- Job: join and stiffen the two plastic skins of a bowed service flap at the rear of a robot, and carry its hinges, lamps, camera and lock.
- Datum: middle of the flap, on the line where the skins butt; seen from behind, up and sideways.
- Skins: 3 mm ABS, outer face bowed to a radius of 1,099 mm about a vertical axis. Together they reach 196 mm to each side, 106 down and 69 up.
- Two lamps with barrels 111.8 x 33.8 mm, ends rounded to 16, at 113 to each side and 36 up. A camera with a 24 mm barrel, 32 up.
- Cam lock, 19 x 16 double-D barrel, 165 to the right and 22 down. A 2 mm steel plate with the same cut-out is bonded behind the sheet there.
- Two hinge blocks sit behind the flap, 162 to the left, near its top and bottom.
- When shut, the flap's right edge rests on a stop that begins 188 from the middle.
- Outdoors; 60 a year.

Two skins that only butt need a sheet behind them that bridges the joint. I use 1.5 mm ABS, routed flat and clamped to the skins' inner radius of about 1,096 mm while the glue sets. It bends one way only, so no forming tool is needed, and both skins are bonded to it with methacrylate.

Aluminium of the same thickness would be stiffer, but it can't follow the skins. ABS grows by about 90 millionths per kelvin and aluminium by 24, so 40 K part them by 0.26%. A firm bond turns that into a bow: the flap would bulge by about 9 mm between hinges and lock. A sheet of the skins' own plastic grows with them. The skins' butting edges are glued to each other too, with methacrylate: along that line 1.5 mm of ABS alone is only an eighth as stiff as one skin. The flap is then 4.5 mm of one plastic, 3.4 times as stiff as the skins alone, but only about a third as stiff as with the metal.

It reaches 100 mm below the joint and 65 above, almost the whole flap, so both hinge blocks and the lock sit on it and not on a skin alone.

At the sides it stops at 183 mm. The skin's bare edge can then close on the stop at 188 with 5 mm to spare.

The openings are those of the fittings: 112 x 34 mm for each lamp, 25 mm for the camera, and a 19 x 16 double-D for the lock. The flats, with those of the steel plate behind, keep the lock's barrel from turning when the key does. The lower corners are rounded to 15 mm.

The model, in build123d, is of the ABS sheet alone, bent as it sits in the flap, without the glue or the steel plate behind the lock:

```python
"""Flap backing. The result's origin is the datum, on the skins' outer face: x right, y up, z outward.
The sizes below count y to the left and z up from the ground, where the skins' joint is at 380."""

import math
from build123d import *

def sin(angle):
    return math.sin(math.radians(angle))


def cos(angle):
    return math.cos(math.radians(angle))


def tan(angle):
    return math.tan(math.radians(angle))


SIDES = (1, -1)
WALL = 3
END_R = 1100
SEAM_Z = 450
BODY_DRAFT = 1
BAND_Z = 380
FLAP_Y, FLAP_Z, FLAP_R = 198, 272, 25
BAND_EYE_Z = 412
CLUSTER_Y, CLUSTER_Z, CLUSTER_W, CLUSTER_H = 113, 416, 120, 42
FLAP_LOCK = (-165, 358)
LOCK_D = 19
LOCK_FLATS = 16
BACKING_T = 1.5  # ABS like the skins, so that heat doesn't bow the flap


def block(x0, x1, y0, y1, z0, z1, r=0, mode=Mode.ADD, on=Plane.XY):
    """Feature: a block between limits, its upright edges rounded by r."""
    with BuildSketch(on.offset(min(z0, z1))) as outline:
        with Locations(((x0 + x1) / 2, (y0 + y1) / 2)):
            RectangleRounded(abs(x1 - x0), abs(y1 - y0), r) if r else Rectangle(abs(x1 - x0), abs(y1 - y0))
    extrude(outline.sketch, amount=abs(z1 - z0), mode=mode)


def bosses(d, z0, z1, at=((0, 0),), on=Plane.XY, mode=Mode.ADD):
    """Feature: round bosses from z0 to z1 at points of a plane."""
    with BuildSketch(on.offset(min(z0, z1))) as outline:
        with Locations(*at):
            Circle(d / 2)
    extrude(outline.sketch, amount=abs(z1 - z0), mode=mode)


def holes(d, z0, z1, at=((0, 0),), on=Plane.XY):
    """Feature: holes from z0 to z1 at points of a plane."""
    bosses(d, z0, z1, at, on, Mode.SUBTRACT)


def figure(corners, on=Plane.XY):
    """Sketch of a polygon; a corner (u, v, r) is rounded by r."""
    turn = sum(a[0] * b[1] - a[1] * b[0] for a, b in zip(corners, [*corners[1:], corners[0]]))
    with BuildSketch(on) as outline:
        Polygon(*[c[:2] for c in (corners if turn > 0 else corners[::-1])], align=None)
        for u, v, r in (c for c in corners if len(c) == 3):
            fillet(outline.vertices().sort_by_distance((u, v, 0))[0], r)
    return outline.sketch


def body_inset(z):
    return (SEAM_Z - z) * tan(BODY_DRAFT)


def lock_outline(play=0):
    """The 19 x 16 double-D cut-out of a cam lock."""
    with BuildSketch() as outline:
        Circle((LOCK_D - play) / 2)
        Rectangle(LOCK_FLATS - play, 2 * LOCK_D, mode=Mode.INTERSECT)
        fillet(outline.vertices(), 4)
    return outline.sketch


FLAP_BOW, FLAP_HALF = END_R - body_inset(BAND_Z), FLAP_Y - 1.5


def on_flap(y, z):
    """Plane on the flap's outer face, in the flap's own frame."""
    angle = math.degrees(math.asin(-y / FLAP_BOW))
    return Plane((FLAP_BOW * sin(angle), z - BAND_Z, FLAP_BOW * (cos(angle) - 1)), (cos(angle), 0, -sin(angle)), (sin(angle), 0, cos(angle)))


def bowed(depth, t, half, z0, z1, r=0):
    """Feature: a sheet bent to the bow of the rear, its lower corners rounded by r."""
    angle, axis = math.degrees(math.asin(half / FLAP_BOW)), Axis((0, 0, -FLAP_BOW), (0, 1, 0))
    with BuildPart() as sheet:
        section = figure([(z - BAND_Z, -d) for z, d in ((z0, depth), (z1, depth), (z1, depth + t), (z0, depth + t))], Plane.YZ)
        revolve(section.rotate(axis, -angle), axis, 2 * angle)
        if r:
            fillet(sheet.edges().filter_by(GeomType.LINE).group_by(Axis.Y)[0], r)
    add(sheet.part)


def lamp_openings():
    """Feature: openings for both lamp clusters and the rear camera."""
    for side in SIDES:
        block(-CLUSTER_W / 2 + 4, CLUSTER_W / 2 - 4, -CLUSTER_H / 2 + 4, CLUSTER_H / 2 - 4, -12, 2, 16, Mode.SUBTRACT, on_flap(side * CLUSTER_Y, CLUSTER_Z))
    holes(25, -10, 2, on=on_flap(0, BAND_EYE_Z))


with BuildPart() as part:
    bowed(WALL, BACKING_T, FLAP_HALF - 13, FLAP_Z + 8, SEAM_Z - 5, FLAP_R - 10)
    lamp_openings()
    extrude(on_flap(*FLAP_LOCK) * lock_outline(), amount=10, both=True, mode=Mode.SUBTRACT)

result = part.part
```
